A film roll stands on this hub and turns with it round a fixed spindle. The hub must also hold the film back slightly, so that the roll never overruns. The datum is the top of a fixed steel thrust washer, 60 mm outside and 21 mm bore.

- Spindle: 20 mm.
- Card core: 76 mm bore; its lower end stands 12 mm up. It must not slip on the hub.
- Roll: 230 mm across with about 16 kg of film, down to a bare 100 mm core of 1 kg.
- A spring above adds 58 N downward.
- Film drag: about 12 N, full or nearly empty.
- A tube with a 36 mm bore starts 55 mm up and joins a second hub. It has a 3.4 mm side hole at 65 mm.
- 300 a year.

Drag can stay level because roll weight and radius shrink together. The hub rubs on the washer with a raised ring from 40 to 60 mm diameter, 25 mm mean radius. With friction of 0.2, and some more under the spring, that gives about 11 N at the film for a full roll and for a bare core.

Acetal on steel slides evenly without grease, and it turns easily.

The core drops onto a cone that measures 76 mm at the height where the core's lower end stands. The cone's 8° flank is below the friction angle of card on acetal, so a core wedged by a full roll stays wedged as it empties.

An 8 mm chamfer guides the core on. The bore is 20.5 mm. A 35.7 mm spigot enters the tube, with an M3 thread for its screw.

CAD program (FreeCAD, mm):

```python
"""Lower hub."""

import math
import FreeCAD as App
import Part
from FreeCAD import Vector

REAR = Vector(1, 0, 0)
SHELF_Z = 62
FILM_Z = 78
CORE_BORE = 76
SPINDLE_D = 20
IDLER_BORE = 36


def tan(degrees):
    return math.tan(math.radians(degrees))


def profile(*points):
    """Half the section of a turned piece, as (diameter, z) or (diameter, z, chamfer)."""
    spots, out = [Vector(p[0] / 2, 0, p[1]) for p in points], []
    for k, (p, spot) in enumerate(zip(points, spots)):
        if len(p) > 2:
            for n in (k - 1, k + 1):
                way = spots[n % len(spots)] - spot
                out.append(spot + way * (p[2] / way.Length))
        else:
            out.append(spot)
    return Part.Face(Part.makePolygon(out + [out[0]]))


SPIGOT_D = IDLER_BORE - 0.3  # slips into the tube as it is drawn
HUB_LOW, HUB_L, HUB_SPIGOT, HUB_D, HUB_CONE = SHELF_Z + 4, 55, 20, CORE_BORE - 0.6, 8  # for a 76 film core
HUB_BORE = SPINDLE_D + 0.5

seat, end, slope = FILM_Z - HUB_LOW, HUB_L + HUB_SPIGOT, 2 * tan(HUB_CONE)
foot = CORE_BORE + (seat - 3) * slope
section = profile((40, 0), (60, 0, 0.5), (60, 2), (foot, 2), (foot, 3), (HUB_D, seat + (CORE_BORE - HUB_D) / slope), (HUB_D, HUB_L, 8),
                  (SPIGOT_D, HUB_L), (SPIGOT_D, end, 1), (HUB_BORE, end, 0.5), (HUB_BORE, 1, 0.5), (40, 1))
hub = section.revolve(Vector(0, 0, 0), Vector(0, 0, 1), 360)
hub = hub.cut(Part.makeCylinder(3 / 2, 20, Vector(SPIGOT_D / 2 - 10, 0, HUB_L + HUB_SPIGOT / 2), REAR))

result = hub
Part.show(result)
```
